All cables of a machine tool's switch cabinet leave downward. This part closes the cabinet's underside and holds the cable glands.

- The cabinet's shell is bent from 1.9 mm steel sheet. Outside it measures 760 mm wide and 197.5 mm deep, with upright corners of 7.9 mm radius. Its lower edge is open.
- A strip 700 mm long and 1.9 mm thick stands on the floor, flush with the front, and carries part of the door's seal.
- Gland centres, in mm from the hinge-side end / from the back face:
  - M20: 185, 235, 285 and 335 / 49.6; 444 / 37.6; 95 / 129.6.
  - M12: 135 / 49.6; 377, 398, 485, 503, 521, 543, 565 and 587 / 37.6.
- Gland threads have 1.5 mm pitch and are 8 mm long. Each gland comes with a 3 mm locknut.
- Oil mist surrounds the cabinet and must stay out.
- 40 a year.

This is a flat closing plate with fifteen gland holes. I laser-cut it from DC01 sheet: at 40 a year that needs no tooling, and outline and holes come from one set-up. The steel welds readily to the shell, and the plate is painted after welding.

The plate is 760 x 197.5 mm, the full outside size of the shell, and lies under the shell's lower edge. Its corners have the shell's 7.9 mm radius, so no tips stand out and the seam can follow the edge all round. I keep to the shell's 1.9 mm thickness, so both sides of the weld take the heat alike.

The gland holes are plain, 20.3 and 12.3 mm. A thread of 1.5 mm pitch would have little more than one turn in 1.9 mm of sheet, so the locknuts do the holding. Sheet and nut take up 4.9 mm of the 8 mm thread.

The closest M12 glands are 18 mm apart, which leaves 18 - 12.3 = 5.7 mm of metal between their holes.

The model, in build123d:

```python
"""Cabinet floor.

The hinge-side end is at x = -895, the back face at y = 0 and the underside at z = 0.
"""

from build123d import *

HOOD_T = 1.9
CABINET_X, CABINET_Y, CABINET_Z = (-895, -135), (600, 800), (520, 1192)
HINGE_AT = (CABINET_X[0] - 7, CABINET_Y[1] + 1)
DOOR_GAP = 3.5
PLATE_T = 2.66
PLATE_GAP = 15
FIRST_COLUMN, COLUMN = -360, 50
DUCT_H = 60
INVERTER_AT = (-800, 980)
BOARD_AT = (-410, 670)
TERMINALS = {
    "supply": (50, 1, "+24V GND FUSED GND"),
    "lamps": (-100, 1, "SAFE GND DONE GND"),
    "safety": (-50, 1, "FUSED S11 S12 FUSED GND RESET S21 S22 SAFE"),
    "contactors": (0, 1, "HOLD WHEEL COOLANT SAFE GND"),
    "inverter": (100, 1, "COMMON FORWARD REVERSE REF SPEED REF_LOW"),
    "interlock": (-102, -1, "STOP S12 STOP_2 S22"),
    "size": (-80, -1, "SAFE SIZE"),
    "counter": (-58, -1, "PAWL GND SIZE GOING"),
    "start": (-36, -1, "SAFE LEVER"),
    "speed": (-18, -1, "REF GRIND RETURN REF_LOW"),
    "trip": (0, -1, "SAFE BACK"),
    "panel": (41, -1, "S11 STOP S21 STOP_2 FUSED RESET SAFE HOLD WHEEL COOLANT DRESS RUN FEED"),
    "valves": (87, -1, "SLACK GND PAWL GND"),
    "dresser": (108, -1, "DRESSER GND WHEEL"),
}
ADD = Mode.ADD
CUT = Mode.SUBTRACT
FORE = (1, 0, 0)
RIGHT = (0, 1, 0)
UP = (0, 0, 1)
DOWN = (0, 0, -1)
PLATE_FACE = CABINET_Y[0] + HOOD_T + PLATE_GAP + PLATE_T
WIRE_Y = PLATE_FACE + DUCT_H / 2


def column(k):
    return FIRST_COLUMN - k * COLUMN


FLOOR_GLANDS = {
    **{name: (20, (column(k), WIRE_Y, CABINET_Z[0]), DOWN) for k, name in enumerate(("wheel", "coolant", "oil", "mains"), 4)},
    "work": (20, (INVERTER_AT[0], PLATE_FACE + 110, CABINET_Z[0]), DOWN),
    "earth": (12, (column(8), WIRE_Y, CABINET_Z[0]), DOWN),
    **{name: (20 if name == "panel" else 12, (BOARD_AT[0] - u, PLATE_FACE + 18, CABINET_Z[0]), DOWN) for name, (u, edge, _) in TERMINALS.items() if edge < 0},
}


def across(axis, station):
    """The sketch plane square to an axis; its coordinates are (y, z), (x, z) or (x, y)."""
    return {"X": Plane.YZ.offset(station), "Y": Plane.XZ.offset(-station), "Z": Plane.XY.offset(station)}[axis]


def outline(plane, corners):
    """A polygon of (u, v) or (u, v, radius) corners."""
    with BuildSketch(plane) as sketch:
        Polygon(*[c[:2] for c in corners], align=None)
        for u, v, *radius in corners:
            if radius and radius[0]:
                fillet(sketch.vertices().sort_by_distance((u, v, 0))[0], radius[0])
    return sketch.sketch


def rect(u, v, r=0):
    return [(u[0], v[0], r), (u[1], v[0], r), (u[1], v[1], r), (u[0], v[1], r)]


def push(sketch, axis, span, mode=ADD):
    extrude(sketch, amount=span[1] - span[0], dir={"X": FORE, "Y": RIGHT, "Z": UP}[axis], mode=mode)


def prism(axis, span, corners, mode=ADD):
    push(outline(across(axis, span[0]), corners), axis, span, mode)


def block(x, y, z, mode=ADD, r=0):
    prism("Z", z, rect(x, y, r), mode)


def rounds(axis, span, d, *places, mode=ADD):
    with BuildSketch(across(axis, span[0])) as sketch:
        with Locations(*(places or [(0, 0)])):
            Circle(d / 2)
    push(sketch.sketch, axis, span, mode)


def bores(axis, span, d, *places):
    rounds(axis, span, d, *places, mode=CUT)


CABINET_DEPTH = HINGE_AT[1] - DOOR_GAP - CABINET_Y[0]


def make_cabinet_end():
    with BuildPart() as end:
        block(CABINET_X, (0, CABINET_DEPTH), (0, HOOD_T), r=6 + HOOD_T)
    return end.part


with BuildPart() as floor:
    add(make_cabinet_end())
    for d, (x, y, _), _ in FLOOR_GLANDS.values():
        bores("Z", (0, HOOD_T), d + 0.3, (x, y - CABINET_Y[0]))

result = floor.part
```
